The motor's half of a small cross-slide coupling that turns a position encoder without backlash.

- Datum: the shoulder at the motor shaft's tail. From it the tail runs 5 mm to the rear, 10.025 mm across.
- Coupling disc: 18 mm across, its near face 8.8 mm from the shoulder, free to float 0.3 mm along the axis.
- Two dogs on the disc point at the shoulder, 4.4 mm long, from 5.4 to 8.5 mm radius, on opposite sides. Over its spring leaf one measures 5.1 mm, the other 4.1. Seen from the disc, with the wider dog on the right, both leaves are on the lower side.
- Each leaf gives 5.5 N when pressed in by 0.1 mm, and must bear at its tip only. The dogs slide a few hundredths every turn.
- The encoder takes about 0.01 N m; up to 3,000 rpm.
- A hole of about 36 mm surrounds it.
- Greased, about 90 °C. 20,000 a year.

The slots decide this part. They are 5 and 4 mm wide, so each leaf is pressed in by 0.1 and gives its 5.5 N. Two leaves at about 7 mm radius hold 0.077 N m, seven times what the encoder takes. The unequal widths also let the disc enter one way only.

One flank of each slot is cut back by 0.3, down to a land 1.7 high at the floor. Only the leaf's tip meets that land, so the leaf bends over most of its length.

The hub is 8.5 long, which leaves the disc its 0.3 of float. The slots are 4.5 deep, 0.4 more than the dogs reach. Below them is 4 mm of closed ring. Past its 0.6 lead-in, 3.4 mm of it grips the tail, with a 10 mm bore pressed on 0.025 tight.

It is turned and reamed from 303 stainless bar, which cuts cleanly and won't rust under the sliding dogs, then slotted on a mill. The outside is 18, as wide as the disc.

CAD program (CadQuery, mm):

```python
"""Coupling hub. z runs to the rear from the motor's flange face; the shoulder on the shaft, the brief's datum, is at z = 90.5."""

import math
import cadquery as cq

LEAD = 0.6  # lead-in chamfers
REAR_BEARING, REAR_BEARING_Z = (20, 47, 14), 76  # 6204, floating
WAVE_Z = REAR_BEARING_Z + REAR_BEARING[2]
TAIL_D = 10
TAIL_Z = WAVE_Z + 0.5
COUPLING_D = 18
COUPLING_Z = 99
SLOT_WIDTHS = {1: 5, -1: 4}  # on each side of the axis; unequal, so that the coupling goes together one way only
SLOT_DEPTH, SLOT_LAND, SLOT_RELIEF = 4.5, 1.7, 0.3  # one flank is relieved down to a land, on which a leaf's tip bears


def seat(d, mouth, floor, lead=LEAD):
    """The profile of a bore with a lead-in."""
    return [(d / 2 + 0.6 * lead, mouth), (d / 2, mouth + math.copysign(lead, floor - mouth)), (d / 2, floor)]


COUPLING_OUTSIDE = [(COUPLING_D / 2 - 0.3, TAIL_Z), (COUPLING_D / 2, TAIL_Z + 0.3), (COUPLING_D / 2, COUPLING_Z)]
COUPLING_SEAT = seat(TAIL_D, TAIL_Z, COUPLING_Z)


def coupling_slots():
    """Both slots of a hub whose face is z = 0, to subtract. They run along x, with the relieved flank toward -y."""
    slots = cq.Workplane("XY")
    for way, width in SLOT_WIDTHS.items():
        x = way * COUPLING_D / 2
        slot = cq.Workplane("XY").center(x, 0).rect(COUPLING_D, width).extrude(-SLOT_DEPTH)
        relief = (
            cq.Workplane("XY")
            .center(x, -SLOT_RELIEF / 2)
            .rect(COUPLING_D, width + SLOT_RELIEF)
            .extrude(-(SLOT_DEPTH - SLOT_LAND))
        )
        slots = slots.add(slot.union(relief))
    return slots.combine()


result = (
    cq.Workplane("XZ")
    .polyline([*COUPLING_OUTSIDE, *reversed(COUPLING_SEAT)])
    .close()
    .revolve(360, (0, 0, 0), (0, 1, 0))
    .cut(coupling_slots().translate((0, 0, COUPLING_Z)))
)
```
